Close both ends of a saw spindle's bearing housing against slurry, with one part for both ends. The spindle turns at 1,470 rpm and is greased by hand. Yearly quantity: 120.

Distances run outwards from the end bearing's outer ring.

- Housing: 150 mm outside, 120 mm bore, M6 threads at six places on a 135 mm circle. Its end is at 13.7 mm in front and 17 mm at the rear.
- The front ring must be clamped. The rear one must keep 3 mm to float.
- A shaft nut, 85 mm across and 12 mm wide, sits against the inner ring.
- A ground 70 mm hub starts at 19 mm and takes a 70 x 90 x 10 seal.
- A 104 mm disc spins at 60 mm in front; a pulley rim spins at 67 mm at the rear.

All the working faces are round and concentric, so the cap is turned from hollow C45 bar.

A 14 mm spigot enters the 120 mm bore. In front it meets the ring 0.3 mm before the flange meets the housing, so the six screws clamp the bearing. At the rear the same spigot stops 3 mm short and the bearing floats.

Inside, a 106 mm recess clears the nut, and a 90 mm seat holds the seal. Beyond it a 71 mm bore runs 26 mm along the hub with 0.5 mm all round. Fresh grease from a nipple in the flange's rim enters behind the seal, passes its lip and pushes dirt out through that gap.

The nose is 104 mm across, like the spinning disc, and ends 1 mm from it. At the rear it clears the pulley by 5 mm.

The model, in build123d:

```python
"""Seal cap. Its spigot goes in with sealing compound. The lip seal lies behind a long narrow gap, which fresh grease purges.

z points outwards from the flange's inner face, which lies 14 from the bearing's outer ring in front and 17 at the rear."""

import math
from build123d import *

X, Y, Z = Vector(1, 0, 0), Vector(0, 1, 0), Vector(0, 0, 1)
DOWN_FROM = (Align.CENTER, Align.CENTER, Align.MAX)
CLEARANCE = {3: 3.4, 4: 4.5, 5: 5.5, 6: 6.6, 8: 9, 10: 11, 12: 13.5, 16: 17.5, 20: 22}
NIPPLE_TAP, GREASE_WAY = 8, 4.8  # DIN 71412 M6 grease nipples


def circle_of(count, diameter, first=45):
    return [(diameter / 2 * math.cos(a), diameter / 2 * math.sin(a)) for a in (math.radians(first + 360 * k / count) for k in range(count))]


SPINDLE_BEARING, SPINDLE_TUBE, CAP_SCREWS = (65, 120, 23), (150, 110), circle_of(6, 135, 30)  # 7213 and 6213; the housing outside, and inside between the bearing seats
CAP_SPIGOT = 14
CAP_T_SPINDLE = 14
CAP_L = 45
CAP_NOSE_D = 104
CAP_RECESS = (106, 9)
SEAL = (70, 90, 10)


def at(x=0, y=0, z=0, up=Z, along=None):
    """A place whose own z points up, and whose own x points along."""
    return Location(Plane((x, y, z), x_dir=along or (Y if abs(up.X) > 0.9 else X), z_dir=up))


def outline(*corners):
    """A polygon; a corner with a third number is rounded to it."""
    face = Face(Wire.make_polygon([c[:2] for c in corners]))
    for x, y, radius in (c for c in corners if len(c) == 3):
        face = face.fillet_2d(radius, [face.vertices().sort_by_distance((x, y, 0))[0]])
    return face if face.normal_at().Z > 0 else -face


def turned(outside, inside=(), start=0, lead=1.0):
    """The half section of a round piece: steps (diameter, z at their end), with a lead-in on every edge."""
    def run(steps):
        return [p for (d, z), (_, z0) in zip(steps, [(0, start), *steps]) for p in ((d / 2, z0), (d / 2, z))]
    ring = [Vector(p) for p in run(outside) + run(inside or [(0, outside[-1][1])])[::-1]]
    corners = []
    for a, b, c in zip(ring[-1:] + ring, ring, ring[1:] + ring[:1]):
        size = min(lead, 0.4 * (b - a).length, 0.4 * (c - b).length)
        sharp = lead and b.X > 0 and (b - a).cross(c - b).Z > 0
        corners += [b + (a - b).normalized() * size, b + (c - b).normalized() * size] if sharp else [b]
    return Plane.XZ * outline(*(tuple(c)[:2] for c in corners))


def drill(face, spots, d, depth):
    """Holes of diameter d down from a face. Those at a thread's major diameter are tapped."""
    with Locations(face), Locations(*spots):
        Cylinder(d / 2, depth, align=DOWN_FROM, mode=Mode.SUBTRACT)


def grease_way(face, depth):
    """A nipple's tapped hole, and the drilling behind it."""
    drill(face, [(0, 0)], 6, NIPPLE_TAP)
    drill(face, [(0, 0)], GREASE_WAY, depth)


CAP_NIPPLE = at(SPINDLE_TUBE[0] / 2, 0, 6, X)

with BuildPart() as piece:
    revolve(turned([(SPINDLE_BEARING[1] - 0.06, 0), (SPINDLE_TUBE[0], CAP_T_SPINDLE), (CAP_NOSE_D, CAP_L)],
                   [CAP_RECESS, (SEAL[1], CAP_RECESS[1] + SEAL[2]), (SEAL[0] + 1, CAP_L)], -CAP_SPIGOT), Axis.Z)
    drill(at(z=CAP_T_SPINDLE), CAP_SCREWS, CLEARANCE[6], CAP_T_SPINDLE)
    grease_way(CAP_NIPPLE, (SPINDLE_TUBE[0] - CAP_RECESS[0]) / 2 + 2)

result = piece.part
```
